Four cable couplers lie side by side on a flat cover at a robot's elbow. Two of this part, one below and one above, hold them so that a tug on a cable never reaches the contacts.

- Datum: the middle of the row, on the cover's face.
- Coupler axes: 12 mm above the face, at -33, -11, 11 and 33 mm along the row.
- Each coupler has a round waist, 13 mm across and 10.08 mm long, between shoulders of 15 mm.
- The cover has M4 threads, 6 mm deep, at -22 and 22 mm.
- A snagged cable may be pulled with 100 N.
- The couplers are of plastic and must not be crushed.
- Splashes and dust reach the place.
- The robots need 1200 of the part a year.

The waists invite a plate that fills them: 10 mm thick, it lies between the shoulders and takes the pull there. A 100 N tug on the shoulder's 44 mm² is 2.3 MPa, which plastic bears easily.

Both halves are alike, so there is one part to make and stock. Each is a bar of 86 x 11.5 mm with four half-round pockets of 13 mm. A half stops 0.5 mm short of the couplers' axes. The pair therefore closes on the waists and not on itself, with a 1 mm gap. On their 520 mm², 4 kN a screw is 15 MPa. But M4 screws of class 12.9 can give about 6.8 kN, or 26 MPa, and plastic creeps under a lasting load. They are therefore tightened to only 1 N m: about 1.25 kN each, or 5 MPa. So light a pull would not keep them from shaking loose on a moving elbow, so they are set with medium thread locker.

The couplers' axes are 12 mm above the cover, which leaves 5.5 mm of metal behind each pocket. Two 4.5 mm holes at ±22 mm, midway between couplers, let M4 x 30 screws pass through both halves into the cover.

The waists leave a 10 mm plate only 0.08 mm of play, and rolled plate varies by more. The 6061-T6 plate is therefore milled to between 9.9 and 10 mm. Then the outline is laser-cut, and the holes are drilled through the edge. Clear anodising keeps off corrosion.

The model, in OpenSCAD:

```openscad
/* Coupler clamp, drawn as the upper half. The origin lies on the couplers' axes, 12 above the cover's face: x runs along the row, y away from the cover and z along the couplers. */

$fn = 96;

CLEAR = 4.5;  // ISO 273 clearance hole for M4
eps = 1;

CLAMP_T = 10;
COUPLER_ROW = [-33, -11, 11, 33];
COUPLER_CLAMP = [86, 11.5, 0.5];  // length, height, gap
COUPLER_SCREWS = [-22, 22];
COUPLER_BODY = 13;

length = COUPLER_CLAMP[0];
height = COUPLER_CLAMP[1];
gap = COUPLER_CLAMP[2];


module coupler_clamp_holes() {
    for (u = COUPLER_SCREWS)
        translate([u, gap - eps, CLAMP_T / 2])
            rotate([-90, 0, 0])
                cylinder(d = CLEAR, h = height + 2 * eps);
}


module coupler_clamp_blank() {
    difference() {
        translate([-length / 2, gap])
            square([length, height]);
        for (u = COUPLER_ROW)
            translate([u, 0])
                circle(d = COUPLER_BODY);
    }
}


difference() {
    linear_extrude(height = CLAMP_T)
        coupler_clamp_blank();
    coupler_clamp_holes();
}
```
